- Takes torque from a floating carrier plate to three planets in a gearbox's slow stage: 17.5 N m at peak, 400 rpm.
- z = 0 is the face of a hard thrust disc in front, 18.7 mm across.
- Planets: 24 teeth, module 0.7, 20 degrees, axes on a 16.8 mm radius, z = 0.3 to 10.3. The fixed ring has 72 teeth.
- Cage cover: 19 mm bore, up to z = 13.6.
- Carrier plate: tempered steel, 4 mm thick, z = 14.2 to 18.2. Its centre may be cut to suit; the joint must have no play.
- The first-stage sun's hard face lies at z = 18.7.
- There is no bearing. Carrier and sun together need about 0.25 mm of end play each way.
- Greased for life. Make 2,000 a year.

The centre distance asks for 24 teeth. I hob them the full length of the piece, so the same teeth drive the carrier and no key or weld is needed. Over the last 4 mm the tips are ground down from 18.2 to 17.04 mm, for a press in a 17 mm broached spline. Each spline tooth carries 17,500 / (24 × 8.2) = 89 N, about 37 MPa on its flank. The step at the end of the full teeth is the stop for pressing.

The running teeth need hard flanks on a tough core: 16MnCr5, case-hardened, then honed.

Since the piece floats between two thrust faces, each end has an 11 mm boss, 0.25 mm high. The bosses rub instead of the tooth ends, at a smaller radius. Over them the sun is 18.2 mm long in an 18.7 mm space, which gives the 0.25 mm each way. A 6 mm bore runs through.

The model, in build123d:

```python
"""Output sun.

Here z = 0 is the front end of the teeth. With the end play shared equally, that is z = 0.5 from the thrust disc's face.
The AT_ stations count along the gearbox, from its mounting face.
"""

import math
from build123d import *

EDGE = 0.2  # broken edges
SMALL_LEAD = 0.3
BEARING_W = 10
OPEN_BEARING_W = 8
RIB_W = 2.5
MODULE, PRESSURE_ANGLE = 0.7, 20
OUTPUT_SUN_TEETH = 24
THINNING = 0.013  # off every finished tooth, for backlash
OUTPUT_PLANET_W = 10
WASHER_T = 0.2
END_FLOAT = 0.1
OUTPUT_WINDOW = OUTPUT_PLANET_W + 2 * (WASHER_T + END_FLOAT)
PILOT_H = 3
BEARING_SUNK = 2.5  # the front bearing, below the end of the pilot on the gearbox's mounting face
CHEEK = 3
SHOULDER_L, RUNNING_GAP = 0.5, 0.6  # between faces that pass each other
CARRIER_T = 4
CARRIER_FLOAT = 0.25  # each way, between the thrust disc and the input sun
SPLINE_D = 17
SPLINE_PRESS = 0.04
SUN_BORE, BOSS_D, BOSS_H = 6, 11, 0.25
AT_FRONT_BEARING = BEARING_SUNK - PILOT_H
AT_RIB = AT_FRONT_BEARING + BEARING_W
AT_REAR_BEARING = AT_RIB + RIB_W
AT_SHOULDER = AT_REAR_BEARING + OPEN_BEARING_W
AT_CAGE = AT_SHOULDER + SHOULDER_L
AT_OUTPUT_WINDOW = AT_CAGE + CHEEK
AT_COVER = AT_OUTPUT_WINDOW + OUTPUT_WINDOW
AT_CAGE_END = AT_COVER + CHEEK
AT_OUTPUT_SUN = AT_OUTPUT_WINDOW + CARRIER_FLOAT + BOSS_H
AT_CARRIER = AT_CAGE_END + RUNNING_GAP
OUTPUT_SUN_W = AT_CARRIER - AT_OUTPUT_SUN


def polar(radius, angle):
    return radius * math.cos(math.radians(angle)), radius * math.sin(math.radians(angle))


def half_section(*corners):
    """The sketch of a turned piece, from corners given as (diameter, z)."""
    with BuildSketch(Plane.XZ) as section:
        with BuildLine():
            Polyline([(d / 2, z) for d, z in corners], close=True)
        make_face()
    return section.sketch


def rims(piece, *places):
    """The circular edges at each (diameter, z)."""
    circles = piece.edges().filter_by(GeomType.CIRCLE)
    return [e for e in circles for d, z in places if abs(2 * e.radius - d) < 1e-4 and (e.arc_center - Vector(0, 0, z)).length < 1e-4]


def tip_d(teeth):
    return MODULE * (teeth + 2)


def flank(teeth, inner_d, outer_d, thinning, points=5):
    """Radius and half angle of an involute tooth, from inner_d to outer_d."""
    pitch_r, alpha = MODULE * teeth / 2, math.radians(PRESSURE_ANGLE)
    base_r = pitch_r * math.cos(alpha)
    at_base = (math.pi * MODULE / 2 - thinning) / (2 * pitch_r) + math.tan(alpha) - alpha
    first, last = (math.sqrt(max((d / 2 / base_r) ** 2 - 1, 0)) for d in (inner_d, outer_d))
    rolls = [math.sqrt(first**2 + (last**2 - first**2) * (k / (points - 1)) ** 1.5) for k in range(points)]
    return [(base_r * math.hypot(1, t), math.degrees(at_base - t + math.atan(t))) for t in rolls]


def toothed(teeth, side, root_d, first=0):
    """The sketch of a wheel whose teeth have that flank, the first centred at that angle."""
    pitch = 360 / teeth
    rising, falling = [(r, -a) for r, a in side], side[::-1]
    tooth = [*rising, (side[-1][0], 0), *falling, (root_d / 2, pitch / 2)]
    points = [polar(r, first + pitch * k + a) for k in range(teeth) for r, a in tooth]
    arcs = [Edge.make_three_point_arc(*three) for three in zip(points[::2], points[1::2], points[2::2] + points[:1])]
    return Face(Wire(arcs))


def hobbed(teeth):
    """What the hob leaves of a blank."""
    return toothed(teeth, flank(teeth, MODULE * (teeth - 2), tip_d(teeth) + EDGE, THINNING), MODULE * (teeth - 2.5))


tip, spline, end = tip_d(OUTPUT_SUN_TEETH), SPLINE_D + SPLINE_PRESS, OUTPUT_SUN_W + CARRIER_T
outline = hobbed(OUTPUT_SUN_TEETH)
with BuildPart() as sun:
    revolve(half_section(
        (SUN_BORE, -BOSS_H), (BOSS_D, -BOSS_H), (BOSS_D, 0), (tip, 0), (tip, OUTPUT_SUN_W), (spline, OUTPUT_SUN_W),
        (spline, end), (BOSS_D, end), (BOSS_D, end + BOSS_H), (SUN_BORE, end + BOSS_H)), Axis.Z)
    chamfer(rims(sun, (tip, 0), (spline, end), (SUN_BORE, -BOSS_H), (SUN_BORE, end + BOSS_H)), SMALL_LEAD)
    extrude(Pos(0, 0, -BOSS_H) * outline, end + 2 * BOSS_H, mode=Mode.INTERSECT)

result = sun.part
```
